- Design one cover for three places: top and bottom of an electrical cabinet, and top of the gas cabinet below.
- Both cabinets are U-shaped shells of 2 mm steel sheet, 530 mm wide outside, reaching 264 mm back from the frame's tubes.
- Datum: front edge and middle of its width.
- Power cables pass the electrical cabinet's top 200 mm back, on the middle. Their bushing snaps into a 50 mm hole in 2 mm sheet.
- An oxygen sensor with the same snap fit hangs through that cabinet's bottom, at the same spot.
- Signal wires, bundled up to 9 mm, pass all three places 39 mm back and 238 mm to one side, away from the power cables.
- A drawer's bed, 348 mm wide, lies on the frame's tube and the gas cabinet, 59 mm off its middle and away from the signal wires, and runs on past its back. It carries a 6 kg wafer container.
- Cleanroom air; 60 a year.

Three closures with nearly the same needs can share one blank. The lid is a flat plate of DC01 sheet, 264 × 530 × 2 mm, cut by laser, welded to the cabinet and powder coated with it. The 2 mm suits both snap-in units and matches the shell for welding.

It has no folded edges. The shell's three walls support it, and its front edge butts against the frame. Over the gas cabinet, the drawer's bed lies on the frame's tube and crosses the back wall, so these two carry most of the container's weight.

The 50 mm hole takes the bushing at the top and the oxygen sensor at the bottom. On the gas cabinet it is not needed, and the drawer's bed covers it.

The signal wires have their own 32 mm hole near one front corner. The centres are √(161² + 238²) = 287 mm apart, which leaves about 246 mm of sheet between signal and power.

The part in build123d (millimetres):

```python
"""Wide lid."""

from build123d import *

def ends(stretch):
    return tuple(sorted(stretch)) if isinstance(stretch, tuple) else (-stretch / 2, stretch / 2)


def mid(stretch):
    return sum(ends(stretch)) / 2


def size(stretch):
    return ends(stretch)[1] - ends(stretch)[0]


def grown(stretch, by):
    return ends(stretch)[0] - by, ends(stretch)[1] + by


SHEET = 2
TUBE = 60
FLOOR_Z = 170
STORE_X = (-60, 2978)
STORE_Y = (880, 2752)
FACE_X = STORE_X[0]
LEAF_DEPTH = 30
SEAL_GAP = 6
FRAME_X = FACE_X + LEAF_DEPTH + SEAL_GAP
SIDE_Y = grown(STORE_Y, -SHEET - TUBE / 2)
AISLE_POST_Y = (1355, 2148)
LEFT_BAYS = {"Cabinet": grown((SIDE_Y[0], AISLE_POST_Y[0]), -TUBE / 2), "Aisle": grown(AISLE_POST_Y, -TUBE / 2), "Exchange": grown((AISLE_POST_Y[1], SIDE_Y[1]), -TUBE / 2)}
CABINET_TOP = 2790
CABINET_BACK = 300
TUBS = {"Drive": (grown(LEFT_BAYS["Cabinet"], 9), (FLOOR_Z + SHEET, CABINET_TOP)), "Supply": (grown(LEFT_BAYS["Exchange"], 9), (1305, CABINET_TOP)),
        "Gas": (grown(LEFT_BAYS["Exchange"], 9), (FLOOR_Z + SHEET, 613))}
CABLE_HOLE = 50
LID_HOLE = (CABLE_HOLE, 200)
SIGNAL_X, SIGNAL_HOLE, SIGNAL_INSET = 75, 32, 27  # the signal wires keep to the cabinets' far walls, away from the mains, and have holes of their own
X, Y, Z = Vector(1, 0, 0), Vector(0, 1, 0), Vector(0, 0, 1)
AXES = {"x": X, "y": Y, "z": Z}
SKETCH_PLANES = {"x": Plane.YZ, "y": Plane.XZ, "z": Plane.XY}  # sketches lie in (y, z), (x, z) and (x, y)
ADD, CUT = Mode.ADD, Mode.SUBTRACT


def extruded(sketch, axis, stretch, mode=ADD):
    start = Pos(AXES[axis] * ends(stretch)[0]) * SKETCH_PLANES[axis].location
    add(extrude(sketch.moved(start), size(stretch), dir=AXES[axis], mode=Mode.PRIVATE), mode=mode)


def pad(axis, stretch, us, vs, r=0, at=((0, 0),), mode=ADD):
    """A rectangle with corners r, or a pattern of them, extruded along an axis."""
    with BuildSketch() as sketch:
        with Locations(*[(u + mid(us), v + mid(vs)) for u, v in at]):
            RectangleRounded(size(us), size(vs), r) if r else Rectangle(size(us), size(vs))
    extruded(sketch.sketch, axis, stretch, mode)


def boss(axis, stretch, d, at=((0, 0),), mode=ADD):
    with BuildSketch() as sketch:
        with Locations(*at):
            Circle(d / 2)
    extruded(sketch.sketch, axis, stretch, mode)


def bore(axis, stretch, d, at=((0, 0),)):
    boss(axis, stretch, d, at, CUT)


def tub_lid(name):
    pad("z", (0, SHEET), (0, CABINET_BACK - FRAME_X - TUBE), size(TUBS[name][0]))
    bore("z", (0, SHEET), LID_HOLE[0], [(LID_HOLE[1], 0)])
    bore("z", (0, SHEET), SIGNAL_HOLE, [(SIGNAL_X - FRAME_X - TUBE, size(TUBS[name][0]) / 2 - SIGNAL_INSET)])


with BuildPart() as piece:
    tub_lid("Supply")

result = piece.part
```
